The circuit board of a small encoder inside a motor needs a cover against knocks and stray fields from the brake and power leads. The encoder's body ends in a 47 mm diameter spigot, 3.85 mm long above a step 49 mm across, which two flats cut to 48 mm. The step is the datum.

On the spigot lies a 46 mm board, from 3.85 to 5.05 mm above the step. Its connector, 21.75 mm wide, rises to 7.05 mm, and its plug and eleven leads leave sideways between 12.6 and 20.8 mm from the axis. A rubber plug 14 mm across closes the centre and is pushed in last. The motor's own cover stands 9 mm above the step. The place is dry and near 100 °C; 10,000 a year.

Steel shields against magnetic as well as electric fields, and a shallow round cup is drawn in one stroke. The can is DC01, 0.46 mm thick, then trimmed, pierced and nickel-plated against rust.

It is 47.1 mm inside, so it slips over the spigot with 0.1 mm of play, which the bond fills. A plain adhesive would insulate the can, and it is a sure shield against electric fields only when joined to the encoder's body, which is earthed through its mount. The bond is therefore a conductive, silver-filled epoxy, between the can's nickel and the bare aluminium of the spigot. It is laid on at the foot of the spigot, so that the surplus comes out under the rim, where it is wiped off, and not up at the board. Outside it measures 48 mm and stays within the body's step, flush with it at the two flats. The inside is 7.3 mm high; with 0.15 mm of bond under the rim it clears the connector by 0.4 mm, and the whole can of 7.8 mm stays clear of the motor's cover.

A 23 mm wide window opens the side and the edge of the top, so plug and leads can leave. Below it a 4.6 mm band of rim stays whole and keeps the can round on its seat. The centre has a 14 mm hole for the rubber plug.

The part in FreeCAD (millimetres):

```python
"""Encoder can.

z = 0 is the can's rim, 0.15 mm above the body's step; z points to the can's top, and the window faces +y.
ENCODER_LENGTH and CAN_SEAT count from the front end of the encoder's body, 11.35 mm below the step.
"""

import math

import FreeCAD as App
import Part
from FreeCAD import Vector

ENCODER_LENGTH = 15.2
CAN_SEAT = 11.5
CAN_SEAT_D = 47
CAN_THICK = 0.46
CAN_PLAY = 0.1  # filled with silver-filled epoxy, which earths the can
CAN_HEIGHT = 7.3
CAN_RADIUS = 1.5
CAN_HOLE = 14
CAN_WINDOW = 23
ENCODER_BOARD_THICK = 1.2
SOCKET_R = 15.7

CAN_INSIDE = (CAN_SEAT_D + CAN_PLAY) / 2
CAN_WINDOW_FROM, CAN_WINDOW_SILL = SOCKET_R + 1, ENCODER_LENGTH + ENCODER_BOARD_THICK - CAN_SEAT - 0.3

outside, top = CAN_INSIDE + CAN_THICK, CAN_HEIGHT + CAN_THICK

# both bends of the wall share one centre
bend_x, bend_z = CAN_INSIDE - CAN_RADIUS, CAN_HEIGHT - CAN_RADIUS


def bend(radius, start, end):
    angles = [math.radians(a) for a in (start, (start + end) / 2, end)]
    points = [Vector(bend_x + radius * math.cos(a), 0, bend_z + radius * math.sin(a)) for a in angles]
    return Part.Arc(*points).toShape()


section = Part.Wire([
    Part.makeLine(Vector(CAN_INSIDE, 0, 0), Vector(outside, 0, 0)),
    Part.makeLine(Vector(outside, 0, 0), Vector(outside, 0, bend_z)),
    bend(CAN_RADIUS + CAN_THICK, 0, 90),
    Part.makeLine(Vector(bend_x, 0, top), Vector(CAN_HOLE / 2, 0, top)),
    Part.makeLine(Vector(CAN_HOLE / 2, 0, top), Vector(CAN_HOLE / 2, 0, CAN_HEIGHT)),
    Part.makeLine(Vector(CAN_HOLE / 2, 0, CAN_HEIGHT), Vector(bend_x, 0, CAN_HEIGHT)),
    bend(CAN_RADIUS, 90, 0),
    Part.makeLine(Vector(CAN_INSIDE, 0, bend_z), Vector(CAN_INSIDE, 0, 0)),
])
can = Part.Face(section).revolve(Vector(0, 0, 0), Vector(0, 0, 1), 360)

window = Part.makeBox(CAN_WINDOW, CAN_INSIDE, CAN_HEIGHT, Vector(-CAN_WINDOW / 2, CAN_WINDOW_FROM, CAN_WINDOW_SILL))
can = can.cut(window)

result = can
Part.show(result)
```
